Close the upper side of a digger's boom, so that its two side plates become a box. Sixty a year.

Positions are (ahead, up) in mm from the boom's foot pin. The side plates' inner faces are 94 apart. Their upper edge wraps the pin at radius 42, climbs to (282, 418), humps over a cylinder's pin at (383, 496), drops to (640, 510) and runs on to the elbow. An end plate shuts the box near (938, 590), where the lower wall lies about 67 from yours, middle to middle. Further back, the middle of that wall humps up to (520, 408) over another cylinder.

The cylinder on the pin at (383, 496) lies above your piece, between the side plates. At its lowest it slopes up at 13.1° from its pin, with a barrel 75 in diameter ending 470 along.

Two hose clamps, each 42 wide with two M6 screws 26 apart, stand side by side on the lower straight, about 245 from its start. A side push at the bucket twists the boom with about 3 kN m. It is wet and muddy outside.

The twist sets the thickness. Over the lower wall's hump the box is only about 102 × 58 between the middles of its walls, so the shear is 3,000,000 / (2 × 102 × 58 × 5) = 51 MPa in 5 mm S355, far below the 205 MPa at which it yields in shear.

One strip, 94 wide, fits between the side plates and sits inside their edges, which leaves a ledge for the weld. It has three straights. The first climbs at 52° from the foot, and the second flattens to 11° to pass beneath the cylinder's pin. The third rises at 19° to the end plate. There the lowered barrel comes closest, and a fold half a degree too steep lifts the strip by 1.9 mm. So the second fold lies low, at (640, 489) on the strip's middle line, which leaves more than 3 mm. With the fold 9 mm higher the gap would be only about 1 mm, and the same error would put the strip into the barrel. The fold still has to be checked before welding.

Four M6 threads, 10 and 36 either side of the middle, take both clamps. A laser-cut blank, the four tapped holes and two folds on the brake are all it needs.

CAD program (OpenSCAD, mm):

```openscad
// Boom back.

$fn = 96;

BOOM_W = 110;
BOOM_T = 8;
STRIP_T = 5;
STRIP_R = 10;
NOSE_TOP = [938, 590];
CLAMP_RUN = 245;
CLAMP_X = 23;
CLAMP_SCREWS = 26;

BEND_STEPS = 16;
eps = 0.1;

function polar(length, angle) = length * [cos(angle), sin(angle)];

function slope(a, b) = atan2(b[1] - a[1], b[0] - a[0]);

// The arc of a bend at b, at a distance half to the left of the middle line.
function bend(a, b, c, half, middle_r) =
    let (
        from = slope(a, b),
        turn = slope(b, c) - from,
        side = sign(turn),
        start = b - polar(middle_r * tan(abs(turn) / 2), from),
        centre = start + polar(side * middle_r, from + 90)
    )
    [for (i = [0 : BEND_STEPS])
        centre - polar(side * middle_r - half, from + turn * i / BEND_STEPS + 90)];

// One face of a bent strip, from the first point of its path to the last.
function face(path, half, middle_r) =
    let (n = len(path) - 1)
    [
        path[0] + polar(half, slope(path[0], path[1]) + 90),
        for (k = [1 : n - 1]) each bend(path[k - 1], path[k], path[k + 1], half, middle_r),
        path[n] + polar(half, slope(path[n - 1], path[n]) + 90)
    ];

// The section of a bent strip about its middle line; radius is the inner bend radius.
module band(path, thickness, radius) {
    middle_r = radius + thickness / 2;
    left = face(path, thickness / 2, middle_r);
    right = face(path, -thickness / 2, middle_r);
    polygon(concat(right, [for (i = [len(left) - 1 : -1 : 0]) left[i]]));
}

BOOM_BACK = [[2, 38], [312, 428], [640, 489], NOSE_TOP];  // the second fold lies low, to clear the lowered barrel
BACK_SLOPE = slope(BOOM_BACK[0], BOOM_BACK[1]);
CLAMP_AT = BOOM_BACK[0] + polar(CLAMP_RUN, BACK_SLOPE) + polar(STRIP_T / 2, BACK_SLOPE + 90);

difference() {
    linear_extrude(height = BOOM_W - 2 * BOOM_T, center = true)
        band(BOOM_BACK, STRIP_T, STRIP_R);

    for (i = [-1, 1], j = [-1, 1])
        translate([CLAMP_AT[0], CLAMP_AT[1], i * CLAMP_X + j * CLAMP_SCREWS / 2])
            rotate([-90, 0, BACK_SLOPE])
                translate([0, 0, -STRIP_T - eps])
                    cylinder(d = 6, h = STRIP_T + 2 * eps);
}
```
